Fifty times a year we need the lid of a rescue quadcopter's hub, which ties four arms together and carries the flight controller (44 × 70 mm, 33 g, on foam at the centre) under a dome. From the centre, each arm, at 45° to the nose, offers M3 threads at radii 46 and 90 mm, 10 mm either side of its axis, and clamp screws 17 mm either side that a 2.5 mm key must reach from above; carrier screws with 7 mm washers lie below at x = ±20 and ±40, y = ±84 mm; deck posts take M3 at x and y = ±41 mm; the dome needs 5 mm blind nuts, for sheet up to 2 mm, at radius 88 mm on nose, tail and sides, and its gasket covers radii 77 to 82 mm. Leads rise at radius 58 mm on those four sides, inside the gasket; in a hard landing each arm's root bends the hub with 50 N m, shared with a plate 35 mm below, in salt spray.

The blind nuts grip at most 2 mm, so that is the thickness. Phenolic laminate is light and doesn't rust. How it bears its share of the 50 N m at each arm's root must be shown by a load test. Routing gives the outline and every opening from one flat sheet, with no special tool.

The disc measures 200 mm, which leaves 3 mm of rim outside the farthest access holes. Those holes are 7.5 mm, so that carrier screws can be reached and lifted out with their washers. Over the clamp screws, 3.4 mm holes pass the key but keep the screws in.

Four tapered windows run from 50 to 70 mm out. Even their corners stay within 74 mm of the centre, so the gasket closes right round them. Spray can still come up through them from the open hub.

CAD program (CadQuery, mm):

```python
"""Top plate."""

import math
import cadquery as cq

M3_CLEAR = 3.4
ARM_ANGLES = (-135, -45, 45, 135)  # front right, front left, rear left, rear right
SIDE_ANGLES = (-180, -90, 0, 90)  # right, nose, left, tail
ROOT_CLAMPS = (46, 90)
CLAMP_PITCH = 34
TOP_PITCH = 20
PLATE_D, PLATE_T = 200, 2
PLATE_CORNER = 4
TOP_WINDOW = ((50, -14), (70, -22), (70, 22), (50, 14))  # all under the dome
TOP_HOLE_D, ACCESS_D = 16, 7.5
DOME_SCREW_R = 88
RIVET_NUT_HOLE = 5
DECK_AT = 41
RAIL_X = 30
HANGER_Y = 84
HANGER_PITCH = 20
BOTH = (-1, 1)


def turned(angle, x, y):
    a = math.radians(angle)
    return x * math.cos(a) - y * math.sin(a), x * math.sin(a) + y * math.cos(a)


def square(pitch_x, pitch_y, y=0):
    return [(i * pitch_x / 2, y + j * pitch_y / 2) for j in BOTH for i in BOTH]


ROOT_SCREWS = [turned(a, r, s * CLAMP_PITCH / 2) for a in ARM_ANGLES for r in ROOT_CLAMPS for s in BOTH]
TOP_SCREWS = [turned(a, r, s * TOP_PITCH / 2) for a in ARM_ANGLES for r in ROOT_CLAMPS for s in BOTH]
HANGERS = square(2 * RAIL_X, 2 * HANGER_Y)
HANGER_SCREWS = [(x + s * HANGER_PITCH / 2, y) for x, y in HANGERS for s in BOTH]
DECK_SCREWS = square(2 * DECK_AT, 2 * DECK_AT)
DOME_SCREWS = [turned(a, DOME_SCREW_R, 0) for a in SIDE_ANGLES]

window = (
    cq.Workplane("XY")
    .polyline(TOP_WINDOW)
    .close()
    .extrude(PLATE_T)
    .edges("|Z")
    .fillet(PLATE_CORNER)
)
plate = cq.Workplane("XY").circle(PLATE_D / 2).extrude(PLATE_T)
for angle in SIDE_ANGLES:
    plate = plate.cut(window.rotate((0, 0, 0), (0, 0, 1), angle))

plate = (
    plate.faces(">Z")
    .workplane(origin=(0, 0, 0))
    .pushPoints([(0, 0)])
    .hole(TOP_HOLE_D)
    .pushPoints(DOME_SCREWS)
    .hole(RIVET_NUT_HOLE)
    .pushPoints(HANGER_SCREWS)
    .hole(ACCESS_D)  # the driver reaches the carrier screws
    .pushPoints(ROOT_SCREWS)
    .hole(M3_CLEAR)  # a 2.5 mm key slackens the root clamps; the arm draws out once the screw that pins it from below is out too
    .pushPoints(TOP_SCREWS + DECK_SCREWS)
    .hole(M3_CLEAR)
)

result = plate
```
